- Lid of the lift-out dust box in a floor robot. It opens by thumb at about 6 N and swings right back for emptying.
- Datum, in mm: x from the box's middle, y from the robot's centre (front is +), z from the floor.
- Box rim: x ±55, y -78 to 36, corners 20, top at z 45, wall 1.45.
- Hinge: two 2 mm pins fixed in the box, along x at y -81, z 44.2, bare from x = ±14 to ±22.
- Catch: a nose 7 to 8 wide on the box's front, 0.45 proud of y 36.15, with its underside rising from z 36.6 at 30° to the vertical.
- Filter inside: its frame's top, just within the rim, is at z 43 and must be kept down.
- Ceiling at z 46.5. In front of the catch there is room to y 40.5 below z 41, and to y 45 above it.
- Fan suction, under 1 kPa, draws the cover inward.
- 200,000 a year.

Suction helps here, as it draws the cover onto the rim, so a light catch and no gasket will do. The cover is an ABS moulding with a 1.4 mm sheet that ends 0.1 mm under the ceiling.

A lip 2 mm deep drops inside the rim with 0.1 mm of play. It locates the cover and comes down onto the filter's frame.

At the back, two knuckles with 2.15 mm holes turn on the bare pins, and a bridge joins them. They are rounded so that the cover can swing over and lie against the back of the box.

At the front, a 24 mm wide thumb tab carries the hook. Its arm is 1.1 mm thick and bends 0.45 mm over about 8 mm to pass the nose, or 1.2% of strain. The barb slopes at 30° like the nose, so a thumb can pull it free. A window in the tab lets the mould form the barb from above, without a slide.

The model, in build123d:

```python
"""Dust box cover."""

import math
from build123d import *

DRAFT = 1
LOOSE = 2.15
BIN_HALF, BIN_Y0, BIN_Y1, BIN_CORNER = 55, -78, 36, 20
BIN_TOP = 45
BIN_SHEET = 1.4
BIN_RIM = 1.45
BIN_HINGE_Y = -81
BIN_HINGE_Z = 44.2
BIN_HINGE_X = 22
KNUCKLE_R = 2.2
KNUCKLE_W = 8
LATCH_HALF = 5
LATCH_Y = BIN_Y1 + 0.15
LATCH_Z = 36.6
LATCH_RAMP = 30
LATCH_TIP = 34.4


def slope(degrees):
    return math.tan(math.radians(degrees))


def polar(r, degrees, centre=(0, 0)):
    return centre[0] + r * math.cos(math.radians(degrees)), centre[1] + r * math.sin(math.radians(degrees))


def outline(*points, plane=Plane.XY):
    """A closed outline of straight lines; a point in a list of its own is the middle of an arc."""
    runs = [run for run in zip(points, points[1:] + points[:1], points[2:] + points[:2]) if not isinstance(run[0], list)]
    with BuildSketch() as sketch:
        add(Face(Wire([Edge.make_three_point_arc(a, b[0], c) if isinstance(b, list) else Edge.make_line(a, b) for a, b, c in runs])))
    return plane * sketch.sketch


def rect(x0, x1, y0, y1, radius=0):
    with BuildSketch() as sketch:
        with Locations(((x0 + x1) / 2, (y0 + y1) / 2)):
            if radius:
                RectangleRounded(abs(x1 - x0), abs(y1 - y0), radius)
            else:
                Rectangle(abs(x1 - x0), abs(y1 - y0))
    return sketch.sketch


def drafted(sketch, z0, z1, angle=DRAFT, edge=0):
    """The sketch stands at z0 and narrows toward z1, where its edge may have a radius."""
    way = (0, 0, math.copysign(1, z1 - z0))
    with BuildPart() as block:
        extrude(Plane.XY.offset(z0) * sketch, abs(z1 - z0), dir=way)
        if angle:
            draft([face for face in block.faces() if abs(face.normal_at().Z) < 0.5], Plane((0, 0, z0), z_dir=way), angle)
        if edge:
            fillet(level(block, z1).edges(), edge)
    return block.part


def level(part, z):
    """The flat faces at that height."""
    return part.faces().filter_by(Plane.XY).filter_by_position(Axis.Z, z - 0.01, z + 0.01)


def across(points, x0, x1):
    """An outline of (y, z), extruded from x0 to x1."""
    with BuildPart() as body:
        extrude(outline(*points, plane=Plane.YZ.offset(x0)), abs(x1 - x0), dir=(math.copysign(1, x1 - x0), 0, 0))
    return body.part


def rod(d, x0, x1, y, z):
    with BuildPart() as body:
        with Locations(((x0 + x1) / 2, y, z)):
            Cylinder(d / 2, abs(x1 - x0), rotation=(0, 90, 0))
    return body.part


def cut(*bodies):
    add(list(bodies), mode=Mode.SUBTRACT)


def bin_outline(grow):
    return rect(-BIN_HALF - grow, BIN_HALF + grow, BIN_Y0 - grow, BIN_Y1 + grow, BIN_CORNER + grow)


def latch_taper(half):
    return drafted(rect(-half, half, BIN_Y1 - 3, BIN_Y1 + 5), BIN_TOP + BIN_SHEET, LATCH_TIP - 1, 3)


def latch_face(y):
    """A point on the ramp where the cover's hook bears under its keeper."""
    return y, LATCH_Z + (y - LATCH_Y) / slope(LATCH_RAMP)


def latch_window():
    """The opening in the thumb tab through which the hook's barb is moulded."""
    top = BIN_TOP + BIN_SHEET
    with BuildPart() as window:
        add(across([(LATCH_Y - 0.5, top), (LATCH_Y, LATCH_Z), latch_face(LATCH_Y + 0.9), (LATCH_Y + 1, top)], -2 * LATCH_HALF, 2 * LATCH_HALF))
        add(latch_taper(LATCH_HALF), mode=Mode.INTERSECT)
    return window.part


hinge, top = (BIN_HINGE_Y, BIN_HINGE_Z), BIN_TOP + BIN_SHEET
with BuildPart() as hook:
    add(across([(LATCH_Y, LATCH_Z), (LATCH_Y, LATCH_Z - 0.3), (LATCH_Y + 1.2, LATCH_TIP), (LATCH_Y + 1.9, LATCH_TIP), (LATCH_Y + 2.1, BIN_TOP), (LATCH_Y, BIN_TOP)], -2 * LATCH_HALF, 2 * LATCH_HALF))
    add(latch_taper(LATCH_HALF), mode=Mode.INTERSECT)
with BuildPart() as cover:
    add(drafted(bin_outline(0), BIN_TOP, top))
    add([drafted(rect(-12, 12, BIN_Y1 - 3, BIN_Y1 + 6, 2.5), BIN_TOP, top), hook.part])  # thumb tab
    cut(latch_window())
    add(drafted(bin_outline(-BIN_RIM - 0.1), BIN_TOP, BIN_TOP - 2, 3))  # the lip keeps the filter down; suction draws the cover onto the rim
    cut(drafted(bin_outline(-BIN_RIM - 1.25), BIN_TOP - 2, BIN_TOP))
    outer = BIN_HINGE_X - 0.25
    add(drafted(rect(-outer + 1, outer - 1, BIN_HINGE_Y, BIN_Y0 + 1), BIN_TOP, top))  # bridge between the knuckles
    for s in (1, -1):  # knuckles; the cover swings right round, until it lies against the back of the box
        add(across([(BIN_Y0 + 0.5, top), (BIN_HINGE_Y, top), [polar(KNUCKLE_R, 225, hinge)], polar(KNUCKLE_R, 0, hinge), (BIN_HINGE_Y + KNUCKLE_R + 0.1, BIN_TOP), (BIN_Y0 + 0.5, BIN_TOP)],
                   s * (outer - KNUCKLE_W - 1.2), s * outer))
        cut(rod(LOOSE, s * (outer - KNUCKLE_W - 0.2), s * BIN_HALF, *hinge))

result = cover.part
```
